The castor pedal of a treatment table turns as one welded unit. It needs a mounting face for a chromed handle, which is screwed on after the unit has been painted.

Datum: axis of the pedal's cross tube, and the middle of its length; z up.
- The cross tube is 20 mm in diameter. The mounting face goes on its foot side.
- Two crank plates stand on the tube, with inner faces at y = ±94 mm.
- The handle has two uprights, 15 mm wide, at y = ±78. Their feet are at z = -40, and their M6 screws at z = -30 and 17. There is no room for a spanner behind.
- A leg section lowered on to the handle presses it down with 300 N, 101 mm in from the uprights' axes. Each leg section lies wholly to one side of the middle.

Shoes and mops knock against it. One per table, so 400 a year.

With no room for a spanner behind, the threads have to be in the part itself. A 6 mm plate gives an M6 screw a full diameter of thread, so loose nuts are not needed.

The 300 N tries to tip the handle inward: 300 x 101 = 30 Nm. The leg section lies over one half of the handle, so one upright can take nearly all of this. That upright then bears on the plate near its top edge and pulls on its lower screw, about 58 mm below. That is some 520 N, still little for M6.

The plate is 188 mm wide and fits exactly between the cranks. It is welded to both of them and to the tube that it touches, so it is held on three sides. It runs from z = -45 to 28, which covers the uprights' feet and leaves 11 mm above the upper screws. The two upper corners are cut off.

S235 will do at these loads. The plate is laser-cut, drilled and tapped, and its threads are masked when the pedal is powder coated.

The part in CadQuery (millimetres):

```python
"""Hoop plate, which carries the handle. X here is the brief's y; Y = 0 is the middle of the plate's thickness, 13 mm to the foot side of the cross tube's axis."""

import cadquery as cq

THICK = 8
THIN = 6
CRANK_Y = 98
HOOP_Y = 78
HOOP_Z, HOOP_SCREWS = -40, (10, 57)  # the handle's foot, from the cross tube's axis; the screws over that foot

SIDES = (-1, 1)  # near, far

half, low, top = CRANK_Y - THICK / 2, HOOP_Z - 5, HOOP_Z + HOOP_SCREWS[1] + 11

result = (
    cq.Workplane("XZ")
    .polyline([(-half, low), (half, low), (half, top - 12), (half - 8, top), (8 - half, top), (-half, top - 12)])
    .close()
    .pushPoints([(s * HOOP_Y, HOOP_Z + z) for s in SIDES for z in HOOP_SCREWS])
    .circle(6 / 2)  # M6
    .extrude(THIN / 2, both=True)
)
```
